We need a top for the drone's hexagonal hub, one per aircraft and 12 a year.

Measure from the hub's centre. The six walls under it are 12 mm thick, with their outer faces 245 mm out, one across each arm. Each wall's top edge has four M6 threads, 239 mm out at ±25 and ±75 mm along the wall, and two 4 mm dowels at ±100 mm.

A round hatch, 360 mm across, closes the hub from above on a gasket. It has twelve M3 screws on a 345 mm circle, the first in line with an arm. With the hatch off, a mechanic must reach plugs that stand on a 150 mm radius below.

At full thrust each arm pushes its side of the deck inward with 6.2 kN. The hub must keep out rain from above.

The deck is both a compression ring and a door frame. I cut it by laser from 3 mm 7075-T6 and paint it, but mask the underside where it lies on the walls, so that the epoxy there grips metal and not paint.

The opening is 330 mm across. That reaches past the plugs' centres and leaves a land 15 mm wide under the hatch, so the gasket seals on both sides of the screws. The twelve screw holes are tapped M3 in the deck itself, which saves loose nuts inside the hub.

Outside, the hexagon measures 506 mm across flats, with 20 mm corners. The ring is narrowest in the middle of a side, at 88 mm. There the six pushes add up to 5.4 kN along the ring, and 5,400 / (85 · 3) is 21 MPa of direct stress. The dowel holes have 0.1 mm of play, and epoxy on the walls' edges keeps the joint from slipping.

CAD program (build123d, mm):

```python
"""Upper deck."""

import math
from functools import cache
from build123d import *

PLATE = 3  # the deck's thickness
CLEAR = {3: 3.4, 4: 4.5, 5: 5.5, 6: 6.6, 8: 9}  # clearance holes by thread
HUB_R = 245  # to the faces that the arms are bolted on
WALL_T = 12
DECK_R = 253
DECK_SCREWS = (-75, -25, 25, 75)  # along each wall
WALL_DOWELS, WALL_DOWEL = (-100, 100), (4, 10, 0.1)  # along each wall; diameter, length, play in the deck
OPENING_D = 330
HATCH_PCD = 345


def polar(radius, angle):
    return radius * math.cos(math.radians(angle)), radius * math.sin(math.radians(angle))


def circle_of(count, radius, first=0):
    return [polar(radius, first + 360 / count * k) for k in range(count)]


def turned_by(angle, points):
    return [tuple(Vector(*p).rotate(Axis.Z, angle))[:2] for p in points]


def all_round(count, points, first=0):
    return [p for k in range(count) for p in turned_by(first + 360 / count * k, points)]


DECK_HOLES, DECK_DOWELS = [all_round(6, [(HUB_R - WALL_T / 2, u) for u in row]) for row in (DECK_SCREWS, WALL_DOWELS)]
HATCH_HOLES = circle_of(12, HATCH_PCD / 2)


def holes(diameter, points):
    """A sketch of equal circles."""
    with BuildSketch(mode=Mode.PRIVATE) as circles:
        with Locations(*points):
            Circle(diameter / 2)
    return circles.sketch


@cache
def deck_outline():
    with BuildSketch(mode=Mode.PRIVATE) as deck:
        RegularPolygon(DECK_R, 6, major_radius=False, rotation=30)
        fillet(deck.vertices(), 20)
        add(holes(CLEAR[6], DECK_HOLES), mode=Mode.SUBTRACT)
        add(holes(WALL_DOWEL[0] + WALL_DOWEL[2], DECK_DOWELS), mode=Mode.SUBTRACT)
    return deck.sketch


@cache
def make_upper_deck():
    with BuildPart() as deck:
        with BuildSketch():
            add(deck_outline())
            Circle(OPENING_D / 2, mode=Mode.SUBTRACT)
            add(holes(3, HATCH_HOLES), mode=Mode.SUBTRACT)
        extrude(amount=PLATE)
    return deck.part


result = make_upper_deck()
```
